- Joins a pump, a relief valve and a return valve between an oil tank inside a pressure hull and a bladder in the sea.
- Datum: centre of the mounting face on the hull cap. The cap has an 11.1 mm threaded oil port there and M5 threads at (±52, ±22).
- Bought cartridges fit cavities of 14.5 mm diameter, 23 mm deep, with a 10 mm nose bore below. The nose is the bladder side, the body the tank side. O-rings need 30° lead-ins.
- Pump: on the centre line, 62 mm flange, four M5 screws on a 50 mm circle. Valves: M16 x 1.5; the return valve's coil is 26 mm across.
- Suction and return need separate M8 hose ports; the bladder side needs a fill port.
- Pressure: up to 70 bar.
- Room: 140 x 70 mm, centred on the datum, 50 mm high; a circuit board begins 36 mm from the centre line.
- 10 a year, in dry air.

Crossing bores at 70 bar want a solid block, and ten a year suit milling and drilling from 6061-T6. It measures 130 x 60 x 44 mm.

The three cavities stand in line, 46 mm apart. Pump flange and valve coil then miss each other by 46 − 31 − 13 = 2 mm. One gallery 12 mm above the mounting face joins all three noses to the cap's port. A second, at 27 mm, is drilled from each end and stays in two parts: one serves pump and relief valve, the other the return valve alone. So each hose flows one way. All galleries are straight 6.8 mm drillings with M8 ends, for hoses, a fill valve and a plug.

The two levels keep 7 mm of metal between their threads. An O-ring groove of 16 to 21.4 mm surrounds the port; 70 bar on it pushes with 2.5 kN, or 630 N for each of four through screws.

CAD program (OpenSCAD, mm):

```openscad
// Manifold.

$fn = 96;
eps = 0.01;

CLEARANCE_M5 = 5.5;
TAP_DRILL_M5 = 4.2;
PITCH_M5 = 0.8;

MANIFOLD_BOLTS = [for (x = [52, -52], y = [22, -22]) [x, y]];
FLANGE_PCD = 50;
MANIFOLD_SIZE = [130, 60, 44];
CORNER_R = 4;
GALLERY_HIGH = 12;
GALLERY_LOW = 27;
GALLERY_D = 6.8;
// M16 x 1.5 cartridge cavities
VALVE_U = 46;
CAVITY_D = 14.5;
CAVITY_L = 23;
NOSE_SEAT_D = 10;
// lead-ins for the cartridges' O-rings
CAVITY_MOUTHS = [17.5, 16.5, 17.5];
NOSE_SEAT_MOUTH = 11.4;
LEAD_IN = 30;
LEAD_IN_L = 3;
PORT_SEAL = [16, 21.4, 1.5];  // groove inside, outside, depth

MANIFOLD_FACE = MANIFOLD_SIZE[2];
CAVITIES = [[-VALVE_U, 0], [0, 0], [VALVE_U, 0]];
// height, side, how far short of the middle
GALLERIES = [
    [GALLERY_HIGH, 1, 0],
    [GALLERY_HIGH, -1, 0],
    [GALLERY_LOW, 1, 0],
    [GALLERY_LOW, -1, VALVE_U]
];

function ring_of(pcd, count = 4, first = 45) =
    [for (k = [0 : count - 1]) let (a = first + k * 360 / count) pcd / 2 * [cos(a), sin(a)]];

// A hole up +z from its mouth at the origin; threads are drawn at their major diameter.
module drill(d, depth, tap = 0, tap_depth = 0) {
    translate([0, 0, -eps]) {
        cylinder(d = d, h = depth + eps);
        if (tap > 0)
            cylinder(d = tap, h = tap_depth + eps);
    }
}

// Holes down from the manifold's face.
module on_face(spots) {
    for (spot = spots)
        translate([spot[0], spot[1], MANIFOLD_FACE])
            mirror([0, 0, 1])
                children();
}

// Tapers down from a mouth of diameter d at the origin.
module lead_in(d) {
    translate([0, 0, -LEAD_IN_L])
        cylinder(r1 = d / 2 - LEAD_IN_L * tan(LEAD_IN),
                 r2 = d / 2 + eps * tan(LEAD_IN),
                 h = LEAD_IN_L + eps);
}

module block_outline(size) {
    offset(r = CORNER_R)
        square([size[0] - 2 * CORNER_R, size[1] - 2 * CORNER_R], center = true);
}

module port_seal() {
    translate([0, 0, -eps])
        linear_extrude(PORT_SEAL[2] + eps)
            difference() {
                circle(d = PORT_SEAL[1]);
                circle(d = PORT_SEAL[0]);
            }
}

module manifold_face_holes() {
    on_face(CAVITIES) {
        drill(CAVITY_D, CAVITY_L);
        drill(NOSE_SEAT_D, MANIFOLD_FACE - GALLERY_HIGH + 1);
    }
    on_face([CAVITIES[0], CAVITIES[2]])
        drill(CAVITY_D, CAVITY_L, tap = 16, tap_depth = 12);
    on_face(ring_of(FLANGE_PCD))
        drill(TAP_DRILL_M5, 12 + 2 * PITCH_M5, tap = 5, tap_depth = 12);
    on_face(MANIFOLD_BOLTS)
        drill(CLEARANCE_M5, MANIFOLD_FACE + eps);
}

module galleries() {
    for (g = GALLERIES)
        translate([g[1] * MANIFOLD_SIZE[0] / 2, 0, g[0]])
            rotate([0, -g[1] * 90, 0])
                drill(GALLERY_D, MANIFOLD_SIZE[0] / 2 - g[2] + eps, tap = 8, tap_depth = 9);
}

module cavity_lead_ins() {
    for (i = [0 : len(CAVITIES) - 1])
        translate([CAVITIES[i][0], CAVITIES[i][1], MANIFOLD_FACE]) {
            lead_in(CAVITY_MOUTHS[i]);
            translate([0, 0, -CAVITY_L])
                lead_in(NOSE_SEAT_MOUTH);
        }
}

difference() {
    linear_extrude(MANIFOLD_FACE)
        block_outline(MANIFOLD_SIZE);
    port_seal();
    manifold_face_holes();
    drill(6, GALLERY_HIGH);
    galleries();
    cavity_lead_ins();
}
```
